Please design the tube that joins a vacuum pump's head to the liquid separator in front of it. Each pump has two, alike, so 3,000 a year.

Datum is the centre of the socket floor at the head, where the tube leaves horizontally forward. The separator's socket floor lies 93.6 mm forward and 32.1 mm lower in the same vertical plane, and the tube must run down into it at 38° to the horizontal. Both sockets are 8 mm deep and 10.06 mm across at the floor, with an 8 mm gas passage behind. A ferrule of 10 mm bore grips the tube outside each mouth, inside a nut that ends 16 mm from the socket floor. The tube must be straight that far.

It carries solvent, water and HCl vapour, with full vacuum inside at worst, in rooms of 10 to 40 °C. To open a head, the upper end must come 8 mm out along its axis; the separator can be loosened if need be.

One bend of 38° joins the two socket axes, so the tube is a 102 mm length with a single arc. PFA resists the vapours as PTFE does, but it melts, so a bend formed warm keeps its shape.

The arc has a 100 mm radius on the centreline. That leaves 18.1 mm straight at the head and 17.7 mm at the separator, just past the 16 mm that the nuts cover. A 110 mm radius would leave only 14.2 mm at the lower end and start the curve inside the nut. The gentle bend stretches the outer wall by 5 / 100 = 5%.

The tube is 10 mm outside for the ferrules and 8 mm inside to match the passages. Full vacuum puts 0.1 MPa × 5 mm / 1 mm = 0.5 MPa in the 1 mm wall.

Whether it flexes enough to come 8 mm out of the head is to be tested. If not, the separator has to be loosened.

CAD program (CadQuery, mm):

```python
"""Separator tube. Z runs forward and Y up; the origin is 3 mm behind the head's socket floor, at the open end of the nut."""

from math import cos, radians, sin, tan
import cadquery as cq

AXIS_Z = 242.5
PORT_X = 18
INSERT_FRONT = 43.4
PIPE_IN = 7.4
TUBE_D, TUBE_BORE, TUBE_BEND, TUBE_ANGLE = 10, 8, 100, 38
SOCKET_Z = 3
ELBOW_ARM = 11.5
STRAIGHT_ARM = 17
HOLDER_T = 3
HOLDER_Z = 196
SEPARATOR_Y = -161
SIDE_Z = -9.5


def tube_corners():
    """Ends and corner of a separator's tube, seen from the nut at the head."""
    lean = radians(TUBE_ANGLE)
    reach = ELBOW_ARM + SOCKET_Z
    head_y, head_z = PIPE_IN - INSERT_FRONT - STRAIGHT_ARM, AXIS_Z - PORT_X
    end_y = HOLDER_Z - HOLDER_T + SIDE_Z + reach * sin(lean) - head_z
    end_z = head_y - SEPARATOR_Y - reach * cos(lean)
    return [(0, SOCKET_Z), (0, end_z + end_y / tan(lean)), (end_y, end_z)]


start, corner, end = tube_corners()
bend = radians(TUBE_ANGLE)
bend_z = corner[1] - TUBE_BEND * tan(bend / 2)


def bend_point(angle):
    """Point on the bend's centre line, in the YZ plane."""
    return (TUBE_BEND * (cos(angle) - 1), bend_z + TUBE_BEND * sin(angle))


path = (
    cq.Workplane("YZ")
    .moveTo(*start)
    .lineTo(0, bend_z)
    .threePointArc(bend_point(bend / 2), bend_point(bend))
    .lineTo(*end)
)

tube = (
    cq.Workplane("XY", origin=(0, 0, SOCKET_Z))
    .circle(TUBE_D / 2)
    .circle(TUBE_BORE / 2)
    .sweep(path)
)

result = tube
```
